Parents choose a toy's mode with a knob in its belly that moves an electric slide switch inside. Heights are taken upwards from the belly's outer face. The opening is 15.2 by 8.1 mm with round ends, and its inner rim lies at 3.6 mm. Two guide ribs inside stand 10.2 mm apart. The switch's underside is at 5.35 mm; its lever, 2 mm square, reaches down to 1.85 mm and moves 3.5 mm to each side of the middle, with its own clicks. A thumb pushes with about 3 N, and the switch must not be forced past its ends. The floor is 11 mm below the belly. 150,000 a year.

The part is a flat plate that slides on the opening's inner rim, with a knob hanging through; one ABS moulding, coloured right through so the colour can't wear off.

The knob is 8.2 mm long, so it meets the ends of the opening after (15.2 - 8.2) / 2 = 3.5 mm, and the belly takes the thumb's push instead of the switch. It stands 1.2 mm proud, far above the floor, with three grooves for grip.

The plate is 9.9 mm wide between the ribs and 1.4 mm thick, which leaves 0.35 mm under the switch. At 21.4 mm long it covers the opening except for a 0.4 mm crescent at full travel. A pocket takes the lever: 2.1 mm along the travel, for little lost motion, and 4.6 mm across, so the switch needn't line up exactly. Two shallow round dimples lie in the plate's underside.

The model, in build123d:

```python
"""Slider. The origin is the middle of the plate's underside."""

import math
from build123d import *

DRAFT = 0.6
BELLY_Z = 11
FLANGE_TOP = 14.6
OPENING_W = 15.2
OPENING_H = 8.1
KNOB_W = 8.2
SLIDER_TRAVEL = 3.5
SLIDER_W = 9.9
SLIDER_T = 1.4


def pin(root, tip, d, draft=DRAFT):
    """A round post or cored hole, d across at its tip and wider toward its root."""
    run = Vector(tip) - Vector(root)
    plane = Plane(root, z_dir=run)
    if not draft:
        return Solid.make_cylinder(d / 2, run.length, plane)
    return Solid.make_cone(d / 2 + run.length * math.tan(math.radians(draft)), d / 2, run.length, plane)


def pin_z(at, root, tip, d, draft=DRAFT):
    return pin((*at, root), (*at, tip), d, draft)


def upward(wire):
    face = Face(wire)
    return face if face.normal_at().Z > 0 else -face


def outline(*corners):
    """A face through corners (u, v) or (u, v, radius)."""
    face = upward(Wire.make_polygon([c[:2] for c in corners]))
    for corner in corners:
        if len(corner) > 2 and corner[2]:
            face = face.fillet_2d(corner[2], [min(face.vertices(), key=lambda v: math.dist((v.X, v.Y), corner[:2]))])
    return upward(face.outer_wire())


def rect(u0, u1, v0, v1, r=0):
    return outline((u0, v0, r), (u1, v0, r), (u1, v1, r), (u0, v1, r))


def tile(at, w, h, r=0):
    return rect(at[0] - w / 2, at[0] + w / 2, at[1] - h / 2, at[1] + h / 2, r)


def link(a, b, ra, rb=None):
    """Two round ends joined by their tangents."""
    rb = rb or ra
    a, b = Vector(*a), Vector(*b)
    way = (b - a).normalized()
    lean = math.degrees(math.acos((ra - rb) / (b - a).length))
    left, right = way.rotate(Axis.Z, lean), way.rotate(Axis.Z, -lean)
    return upward(Wire([Edge.make_three_point_arc(a + left * ra, a - way * ra, a + right * ra), Edge.make_line(a + right * ra, b + right * rb),
                        Edge.make_three_point_arc(b + right * rb, b + way * rb, b + left * rb), Edge.make_line(b + left * rb, a + left * ra)]))


def pad(face, axis, root, tip, draft=DRAFT):
    """The face drawn along an axis from root to tip, narrowing by the draft. Its u and v are y and z, x and z, or x and y."""
    plane, sense = {"x": (Plane.YZ, 1), "y": (Plane.XZ, -1), "z": (Plane.XY, 1)}[axis]
    run = abs(tip - root)
    if draft:
        end = face.outer_wire().offset_2d(-run * math.tan(math.radians(draft)), Kind.INTERSECTION)
        solid = Solid.make_loft([face.outer_wire(), upward(end).outer_wire().moved(Pos(0, 0, run))], ruled=True)
    else:
        solid = Solid.extrude(face, (0, 0, run))
    if (tip - root) * sense < 0:
        solid = solid.mirror(Plane.XY)
    return solid.moved(plane.offset(root * sense).location)


drop, r = FLANGE_TOP - BELLY_Z + 1.2, OPENING_H / 2 - 0.15
with BuildPart() as slider:
    with BuildSketch():
        SlotOverall(OPENING_W + 2 * SLIDER_TRAVEL - 0.8, SLIDER_W)
    extrude(amount=SLIDER_T)
    knob = pad(link((r - KNOB_W / 2, 0), (KNOB_W / 2 - r, 0), r), "z", 0, -drop)
    add(knob.fillet(2.2, knob.faces().sort_by(Axis.Z)[0].edges()))
    add([pad(outline((x - 0.6, -drop - 0.1), (x + 0.6, -drop - 0.1), (x + 0.15, -drop + 0.9), (x - 0.15, -drop + 0.9)), "y", -5, 5, 0) for x in (-2, 0, 2)], mode=Mode.SUBTRACT)
    add([pin_z((x, 0), -1, 0.4, 3.2, 0) for x in (-OPENING_W / 2, OPENING_W / 2)], mode=Mode.SUBTRACT)
    add(pad(tile((0, 0), 2.1, 4.6), "z", SLIDER_T + 0.1, -2.6), mode=Mode.SUBTRACT)  # takes the switch's lever

result = slider.part
```
